The long edges of a printer's roof need a member each. It fits between two end beams, 40 mm square, whose facing sides are 2,020 mm apart, and its top lies level with theirs. Corner angles with 35 mm legs join it to them on the inside; their M5 screws sit on the members' centre lines, 28 mm from the corner. At mid-length a roof rib, 40 mm square, butts against its inner side at mid-height and has an M8 thread in the centre of its end. Roof sheets are screwed to the top and clear panes to the outer side, at places spread along its length. With its own weight it carries about 120 N, evenly spread, and may sag 3 mm. The left and right edges should take the same part. That makes 80 a year.

Two metres of span with light fittings all along it suits slotted profile: sheets, panes and angles are screwed into slots wherever they fall. In 40 x 40 mm, 120 N spread over 2,020 mm gives 5 x 120 x 2,020³ / (384 x 69,000 x 1.07e5) = 1.7 mm of sag. That is inside the 3 mm, so a taller section would only add weight overhead.

Only the rib needs a hole. It is 9 mm, goes level through the middle of the length and meets the rib's thread. The M8 head sinks into the outer slot, under the panes. I open the slot's mouth to 13.5 mm on both sides, so the beam serves left and right.

The material is 6063-T6, sawn to 2,020 mm and anodised. Square ends matter, as they butt on the end beams and square up the roof. The cores at both ends are drawn tapped M8 as well, but nothing screws into them, as the corner angles hold the ends. These two threads can be left out.

The part in CadQuery (millimetres):

```python
"""Roof side beam. Its length runs along z, with the middle at z = 0; x is level, across the roof, and y is upright."""

import cadquery as cq

LENGTH = 2100
CELL = 40  # grid of the slotted profile: slot 8
SLOT = dict(mouth=8.2, lip=4.5, wide=20, floor=13.2, deep=12, core=8, corner=3)
BEAM = 2 * CELL
PITCH = {8: 1.25}
CLEAR = {8: 9}


def t_slot(length):
    """A slot that opens toward +y from the beam's upper face."""
    s, top = SLOT, CELL / 2
    half = [
        (s["mouth"] / 2, top + 1),
        (s["mouth"] / 2, top - s["lip"]),
        (s["wide"] / 2, top - s["lip"]),
        (s["wide"] / 2, top + (s["wide"] - s["floor"]) / 2 - s["deep"]),
        (s["floor"] / 2, top - s["deep"]),
    ]
    points = [(-x, y) for x, y in half] + half[::-1]
    return cq.Workplane("XY").polyline(points).close().extrude(length / 2, both=True)


length = LENGTH - BEAM
bolt = 8
core = SLOT["core"]

bar = (
    cq.Workplane("XY")
    .box(CELL, CELL, length)
    .edges("|Z")
    .fillet(SLOT["corner"])
    .faces(">Z")
    .workplane()
    .hole(round(core - PITCH[core], 1))
    .faces(">Z")
    .workplane()
    .rarray(CELL - 10, CELL - 10, 2, 2)
    .rect(5.6, 5.6)
    .cutThruAll()
)

slot = t_slot(length)
for turn in (0, 90, 180, 270):
    bar = bar.cut(slot.rotate((0, 0, 0), (0, 0, 1), turn))

# tapped ends
for end in (">Z", "<Z"):
    bar = bar.faces(end).workplane(origin=(0, 0, 0)).hole(core, 3 * core + 1)

# cross bolt, with room for its head in the lips on both sides
bar = bar.faces(">X").workplane(origin=(0, 0, 0)).hole(CLEAR[bolt])
for side in (">X", "<X"):
    bar = bar.faces(side).workplane(origin=(0, 0, 0)).hole(13.5, SLOT["lip"] + 0.5)

result = bar
```
